Ten keys of a handheld test instrument, used with thin gloves in dust and drizzle, need a travel of about 1 mm at about 2 N. Datum: z 0 on the key board's contact face; x, y from the case's centre.

The case face lies at z 5 to 7, with a guard bead at z 9.3. Its holes:

- round 10.5 at (55.5, 26.6) and (68.5, 26.6)
- round 23.5 at (62, 8.3), for four arrows and a centre key
- two 10.6 x 9.1 at (62 ± 6.45, −10.2)
- round 12.5 at (68.5, −25.7)
- two slots 4.8 x 2.6 over the LEDs, each filled by a light pipe

The arrows' contacts lie 9.2 from their centre, those of the 10.6 x 9.1 holes at (62 ± 6, −10.2), the others at the centres of their holes. The centre key gets a hard cap, 12.8 wide, bore 8.7 x 3.9 deep, top at z 9.

Board bosses, 5 mm: (62, 34.3), (60.5, −34.3), (47.5, −2.5), (73.8, −2.5). LEDs: (55.5, −23.3) and (55.5, −28.6). Over each, the light pipe's foot, 6.05 x 3.85, ends at z 0.8. A wall ending at z 0.8 runs round the field, x 43.5 to 77, y ±38, with two corners cut off from (77, ±28) to (72, ±38). Yearly need: 8,000.

One sheet of 30 Shore A silicone, compression moulded, makes all ten keys and the seal. Its edge is 1 mm thick under a wall that leaves 0.8 mm, so it is squeezed all round. Holes of 4.6 mm grip the 5 mm bosses.

Each key stands on a conical web, 0.52 mm thick and sloping 33 degrees from the key's axis. The web folds under the finger and lifts the key again. Thinner webs wouldn't fill reliably. Pills of 3.4 mm hang 1.1 mm over the contacts, which sets the travel.

The arrows share a ring, 23 mm outside and 14.4 mm inside. The centre key is a 9 mm stem for the hard cap, narrow enough to leave room for its own web inside the ring's.

Keys clear their holes by 0.25 mm and end at z 9, under the guard bead. Channels 0.3 mm deep in the base let air move between keys; sealed hollows would resist the finger. Two openings of 3.2 x 2.2 mm clear the LEDs; the light pipes' feet squeeze the mat round them by 0.2 mm and close them.

The model, in FreeCAD:

```python
"""Keymat. One mat of 30 Shore A silicone: each key stands on a conical web that folds at about 2 N, with a carbon pill under it."""

import math
import FreeCAD as App
import Part
from FreeCAD import Vector

BOSS = 5
KEYS_X = 62
KEY_TOP = 23
FUNCTION_KEYS, FUNCTION_D = [(KEYS_X - 6.5, 26.6), (KEYS_X + 6.5, 26.6)], 10
RING_AT, RING_D, RING_BORE, ENTER_D = (KEYS_X, 8.3), 23, 14.4, 12.8
MENU_Y, MENU, MENU_GAP = -10.2, (10.1, 8.6), 2.8
POWER_AT, POWER_D = (KEYS_X + 6.5, -25.7), 12
WINDOWS = [(KEYS_X - 6.5, -23.3), (KEYS_X - 6.5, -28.6)]
LED_ROOM = (3.2, 2.2)
ARROWS = [(RING_AT[0] + 9.2 * u, RING_AT[1] + 9.2 * v) for u, v in ((0, 1), (0, -1), (-1, 0), (1, 0))]
CONTACTS = [*FUNCTION_KEYS, RING_AT, *ARROWS, (KEYS_X - 6, MENU_Y), (KEYS_X + 6, MENU_Y), POWER_AT]
MAT_Z, MAT, WEB, STROKE, PILL = 14, 1, 1.2, 1.1, 3.4
WEB_T = 0.52
WEB_ANGLE = 33
STEM_D = 9
CAP_T = 1.5
KEY_OUTLINE, KEY_OUTLINE_R = [(43.5, -38), (72, -38), (77, -28), (77, 28), (72, 38), (43.5, 38)], 2
KEY_SCREWS = [(62, 34.3), (60.5, -34.3), (47.5, -2.5), (73.8, -2.5)]

Z = Vector(0, 0, 1)


def disc(at, radius, z, height, taper=0, angle=360):
    """Round solid standing on z, drawn in by taper."""
    base = Vector(at[0], at[1], z)
    if taper == 0:
        return Part.makeCylinder(radius, height, base, Z, angle)
    end = radius - height * math.tan(math.radians(taper))
    return Part.makeCone(radius, end, height, base, Z, angle)


def block(at, size, z, height):
    """Box standing on z, centred on at."""
    corner = Vector(at[0] - size[0] / 2, at[1] - size[1] / 2, z)
    return Part.makeBox(size[0], size[1], height, corner)


def round_upright(shape, radius):
    """Fillet the vertical edges."""
    return shape.makeFillet(radius, [e for e in shape.Edges if e.BoundBox.ZLength > 0.5])


def menu_key(z, height, grow, taper):
    """Right menu key, its inner corners tight and its outer corners wide."""
    w, h = MENU
    a, b = w / 2 + grow, h / 2 + grow
    d = height * math.tan(math.radians(taper))
    menu = Part.makeWedge(-a, 0, -b, d - b, d - a, a, height, b, b - d, a - d)
    menu = menu.rotated(Vector(0, 0, 0), Vector(1, 0, 0), 90)

    corners = [
        (w / 2 - 4, h / 2 - 4, 4, 0),
        (1 - w / 2, h / 2 - 1, 1, 90),
        (1 - w / 2, 1 - h / 2, 1, 180),
        (w / 2 - 4, 4 - h / 2, 4, 270),
    ]
    for x, y, r, turn in corners:
        centre = Vector(x, y, 0)
        square = Part.makeBox(w, w, height, centre).rotated(centre, Z, turn)
        sector = disc((x, y), r + grow, 0, height, taper, 90).rotated(centre, Z, turn)
        menu = menu.cut(square).fuse(sector)

    return menu.removeSplitter().translated(Vector(KEYS_X + MENU_GAP / 2 + w / 2, MENU_Y, z))


def key_shapes(z, height, grow=0, taper=0):
    """All keys as solids standing on z, their outlines grown by grow and drawn in by taper."""
    function = [disc(at, FUNCTION_D / 2 + grow, z, height, taper) for at in FUNCTION_KEYS]
    power = disc(POWER_AT, POWER_D / 2 + grow, z, height, taper)

    ring = disc(RING_AT, RING_D / 2 + grow, z, height, taper)
    bore = disc(RING_AT, RING_BORE / 2 - grow, z, height, -taper)
    stem = disc(RING_AT, STEM_D / 2 + grow, z, height, taper)
    # Turned so that the seams of the round faces run out in a groove
    ring = ring.cut(bore).rotated(Vector(*RING_AT, 0), Z, 37)

    menu = menu_key(z, height, grow, taper)
    menu_left = menu.rotated(Vector(KEYS_X, MENU_Y, 0), Z, 180)

    return ring.multiFuse([stem, *function, power, menu, menu_left])


top, shoulder, hollow = KEY_TOP - MAT_Z, MAT + 1.7, WEB - WEB_T / math.cos(math.radians(WEB_ANGLE))

outline = Part.makePolygon([Vector(x, y, 0) for x, y in KEY_OUTLINE + KEY_OUTLINE[:1]])
mat = round_upright(Part.Face(outline).extrude(Vector(0, 0, MAT)), KEY_OUTLINE_R)
for at in KEY_SCREWS:
    mat = mat.cut(disc(at, BOSS / 2 - 0.2, 0, MAT))  # seals on the bosses
for at in WINDOWS:
    mat = mat.cut(round_upright(block(at, LED_ROOM, 0, MAT), 0.5))

mat = mat.fuse(key_shapes(MAT, shoulder - MAT, WEB, WEB_ANGLE))
mat = mat.fuse(key_shapes(shoulder, top - shoulder))
mat = mat.cut(disc(RING_AT, ENTER_D / 2, top - CAP_T, CAP_T))
mat = mat.makeFillet(0.6, [e for e in mat.Edges if e.BoundBox.ZMin > top - 0.01])

grooves = Part.makeCompound([block((9.3, y), (5, 0.7), top - 0.8, 0.8) for y in (-1.3, 1.3)])
for angle in (45, 135, 225, 315):
    mat = mat.cut(grooves.rotated(Vector(0, 0, 0), Z, angle).translated(Vector(*RING_AT, 0)))

mat = mat.cut(key_shapes(MAT, shoulder - MAT - 0.35, hollow, WEB_ANGLE))
mat = mat.cut(key_shapes(0, MAT, hollow))

# Channels let the air out from under a key
channels = block(RING_AT, (RING_BORE, 1.5), 0, 0.3)
for (x, y), end in zip(FUNCTION_KEYS, (MENU_Y, POWER_AT[1])):
    channels = channels.fuse(block((x, (y + end) / 2), (1.5, y - end), 0, 0.3))
mat = mat.cut(channels.removeSplitter())

mat = mat.multiFuse([disc(at, PILL / 2, STROKE, shoulder - STROKE - 0.2) for at in CONTACTS])

result = mat
Part.show(result)
```
